We need the seat on which the front foot of a turbine's spiral case is set up and aligned. Datum: the case's middle, x along the shaft, y toward the penstock, in mm.

- It lies on a welded deck that reaches x ±400 and y −930, and may warp in welding. The seat's top is 15 above the deck.
- A ground packer rests on it over x ±344, y −919 to −596, and must lie flat.
- M30 screws at (±292, −670) and (±292, −850) go on into threads in the deck.
- Two 16 mm dowels at (±312, −755) fix the case once it is centred on the runner.
- Also here: M30 foundation anchors at (±360, −470), M24 transport eye bolts at (±370, −575), and a drain valve at (−325, −548) with a 21.3 mm pipe going down.
- Load: 25 kN from the case.
- Damp house; 30 a year.

A packer can only align the case if it lies on a true face, and a welded deck isn't one. So I weld a separate S235 plate on the deck and mill its top afterwards. It is cut from thicker plate and finishes at 15 mm. Only this raised face has to be milled, not the whole deck.

The pad measures 800 × 500 mm. That is more than the packer needs, but anchors, eye bolts and drain valve then stand on the same level face. At 25 kN the packer presses on it with only 25,000 / (688 × 323) = 0.1 MPa.

The M30 and M24 holes are tapped in line with the deck's, so the pad adds 15 mm of thread to each. Anchors pass through 33 mm holes, and the drain pipe through 25 mm. The two 16 mm dowel holes are made last, at erection, because the case's final place isn't known before. Paint protects the pad, except under the packer and in the threads: a coat there would spoil the true face and settle under the screws' pull. These places are masked, and oiled against the damp.

The part in OpenSCAD (millimetres):

```openscad
// Near pad.

$fn = 96;

PAD_T = 15;
PLATFORM_X = 400;
PLATFORM_Y = 930;
NEAR_PAD_Y = -430;
SLEEVE_X = 360;
ANCHOR_HOLE = 33;
NEAR_ANCHORS = [for (x = [-SLEEVE_X, SLEEVE_X]) [x, -470]];
LASHING_HOLES = [for (x = [-370, 370]) [x, -575]];  // M24, for the eye bolts that tie the set down in transport
NEAR_BOLTS = [for (x = [-292, 292], y = [-850, -670]) [x, y]];
NEAR_DOWELS = [for (x = [-312, 312]) [x, -755]];
DRAIN_VALVE = [-325, -548];
DRAIN_HOLE = 25;
eps = 0.1;

module drill(d, points) {
    for (p = points)
        translate([p[0], p[1], -eps])
            cylinder(d = d, h = PAD_T + 2 * eps);
}

difference() {
    translate([-PLATFORM_X, -PLATFORM_Y, 0])
        cube([2 * PLATFORM_X, NEAR_PAD_Y + PLATFORM_Y, PAD_T]);

    drill(ANCHOR_HOLE, NEAR_ANCHORS);
    drill(30, NEAR_BOLTS);
    drill(24, LASHING_HOLES);
    drill(16, NEAR_DOWELS);
    drill(DRAIN_HOLE, [DRAIN_VALVE]);
}
```
